The hub joins a gear reducer's shaft to a removable drive wheel on a 1,200 kg loaded robot. Quantity: 2,000 a year.

Measure from the shaft's shoulder, outwards. The shaft is 32 mm in diameter and 32.5 mm long, with a key 10 mm wide and 30 mm long and an M8 thread in its end. A 40 x 4 mm cap with a low-headed screw will hold the hub on.

The wheel's web has its inner face at 36 mm, a centring bore of 120 mm and six 6.6 mm holes on a 138 mm circle. A cover disc closes the wheel's middle from 43.5 mm outwards. Inboard of the web the wheel is hollow to an 86 mm radius. Reducer screw heads reach 4 mm, out to a radius of 66 mm.

The hub carries 3 kN radially and 110 N m at peak. Dealers must be able to change the wheel and leave the hub in place.

A round, stepped body with one flange casts easily in sand. Iron takes the key's pressure: 110 N m at a 16 mm radius is 6.9 kN, or about 76 MPa over the 30 x 3 mm of key that stands out of the shaft. All fits are turned afterwards, and the keyway is broached.

The boss is 58 mm across and the bore is 33 mm long, half a millimetre more than the shaft, so the cap clamps the hub and not the shaft's end. A flange 158 mm across and 10 mm thick meets the wheel's web at 36 mm and holds six M6 threads. The wheel therefore comes off from outside and the hub stays on its shaft.

A 119.94 mm pilot, 7 mm high, centres the wheel. Inside it a recess 10 mm deep takes the cap and its screw head, 8.4 mm together, below the cover disc. The flange starts at 26 mm, well clear of the reducer's screws.

CAD program (CadQuery, mm):

```python
"""Wheel hub."""

import cadquery as cq

LEAD_IN, RUN = 0.5, 0.06
WHEEL_BOLT_R = 69
WHEEL_BOLTS = 6
DISC_R = 60
RIM_WEB = 36
DISC_SEAT = 43
HUB_FLANGE_R, HUB_FLANGE_T, HUB_BOSS_R, HUB_FACE, HUB_RECESS_R = 79, 10, 29, 33, 52
OUTPUT_D, OUTPUT_KEY = 32, (10, 3.3)  # DIN 6885 key: width, depth in the hub

HUB_BACK = [(OUTPUT_D / 2, LEAD_IN), (OUTPUT_D / 2 + LEAD_IN, 0), (HUB_BOSS_R, 0), (HUB_BOSS_R, RIM_WEB - HUB_FLANGE_T - 4),
            (HUB_BOSS_R + 4, RIM_WEB - HUB_FLANGE_T), (HUB_FLANGE_R, RIM_WEB - HUB_FLANGE_T)]
HUB_PILOT = [(HUB_FLANGE_R, RIM_WEB), (DISC_R - RUN / 2, RIM_WEB), (DISC_R - RUN / 2, DISC_SEAT - LEAD_IN), (DISC_R - RUN / 2 - LEAD_IN, DISC_SEAT)]
HUB_RECESS = [(HUB_RECESS_R, DISC_SEAT), (HUB_RECESS_R, HUB_FACE), (OUTPUT_D / 2, HUB_FACE)]

keyway = cq.Workplane("XY").box(OUTPUT_D / 2 + OUTPUT_KEY[1], OUTPUT_KEY[0], HUB_FACE, centered=(False, True, False))

hub = (
    cq.Workplane("XZ")
    .polyline(HUB_BACK + HUB_PILOT + HUB_RECESS)
    .close()
    .revolve(360, (0, 0, 0), (0, 1, 0))
    .cut(keyway)
    .copyWorkplane(cq.Workplane("XY", origin=(0, 0, RIM_WEB)))
    .polarArray(WHEEL_BOLT_R, 0, 360, WHEEL_BOLTS)
    .hole(6, HUB_FLANGE_T + 2)
)

result = hub
```
